The front casters of a robotic mower swivel on an upright pin fixed in the caster's fork. Datum is the underside of the fork's boss, on the swivel axis, z upward. The boss, of PA6-GF30, is moulded round the pin and reaches to z = 14. Two plain bushes with an 8.04 mm bore hold the pin from 14 to 22 and from 29.5 to 37.5. When the mower is lifted the caster must drop 6.5 mm and then hang; a magnet of 6 × 2 mm on the pin's top reports this, under a ceiling at 50. The wheel, 40 mm in radius, turns on an axle at z = −44, 25 mm behind the pin. A paving edge pushes that axle sideways with 160 N on average, perhaps twice that at the peak. Wet grass and fertiliser reach the pin. 40,000 are needed yearly.

The blow decides the diameter. At the lower bush it bends the pin with 160 N × 58 mm = 9.3 N m. At 7.95 mm diameter that is 188 MPa, under the 210 MPa at which even soft 304 yields. The peak may be twice that, which only drawn wire stands, so the blow needs a test. The bushes keep 0.09 mm of play. Stainless steel also stands the fertiliser.

At 40,000 a year, cold heading wastes almost no wire, where turning would cut the head from thicker bar. The head, 12 mm across and 2 mm thick, keeps the fork from pulling off and clears the wheel by 6 mm. Against turning or sinking in the fork, a smooth shank would have only the grip of the shrinking nylon. So a straight knurl is rolled from z = 2 to 10: 25 grooves, 1 mm apart and 0.3 mm deep, which the nylon fills. Their flanks stop the pin from turning, and their closed ends stop it from sinking. The knurl ends short of the lower bush, where the pin bends most. Slanting grooves would notch the pin; these run along it and take 8.6% of its section modulus, so even the full 9.3 N m would make 188 / 0.914 = 206 MPa there. Rolling lifts the metal between the grooves by about 0.2 mm, but only inside the boss, where nothing slides.

The pin is 46.5 mm long, so the magnet on its flat top stays 1.5 mm under the ceiling. A rolled groove at 44 mm takes a 7 mm E-clip. The clip meets the upper bush after the 6.5 mm drop.

The model, in build123d:

```python
"""Caster stem."""

from build123d import *

CASTER_DROP = 6.5
STEM_D = 8
STEM_SEAT = 84
CASTER_TOWER = (99, 120.5)
STEM_TOP = 130.5
KNURL, KNURL_GROOVES, KNURL_DEPTH = (2, 10), 25, 0.3  # from and to, inside the fork's boss


def outline(points, plane=Plane.XY, radius=0):
    with BuildSketch(plane) as plan:
        Polygon(*points, align=None)
        if radius:
            fillet(plan.vertices(), radius)
    return plan.sketch


def turned(profile):
    """The (radius, z) profile, revolved."""
    with BuildPart() as body:
        revolve(outline(profile, Plane.XZ), Axis.Z)
    return body.part.solid()


STEM_GROOVE_Z = CASTER_TOWER[1] + 1 + CASTER_DROP
STEM = STEM_D - 0.05, STEM_TOP - STEM_SEAT, 12, STEM_GROOVE_Z - STEM_SEAT, 7, 0.95


def headed_pin(d, length, head, groove_z, groove_d, groove_width):
    """A pin that stands on its head, with a groove for an E-clip; z = 0 is under the head."""
    r = d / 2
    return turned([(0, -2), (head / 2, -2), (head / 2, 0), (r, 0), (r, groove_z), (groove_d / 2, groove_z), (groove_d / 2, groove_z + groove_width), (r, groove_z + groove_width), (r, length - 0.5), (r - 0.5, length), (0, length)])


with BuildPart() as stem:
    add(headed_pin(*STEM))
    # A straight knurl with closed ends, which the fork's nylon fills; the metal that rolling lifts between the grooves isn't drawn
    reach = KNURL_DEPTH + 0.1
    with BuildSketch(Plane.XY.offset(KNURL[0])):
        with PolarLocations(STEM[0] / 2 - KNURL_DEPTH, KNURL_GROOVES):
            Polygon((0, 0), (reach, -reach), (reach, reach), align=None)
    extrude(amount=KNURL[1] - KNURL[0], mode=Mode.SUBTRACT)

result = stem.part
```
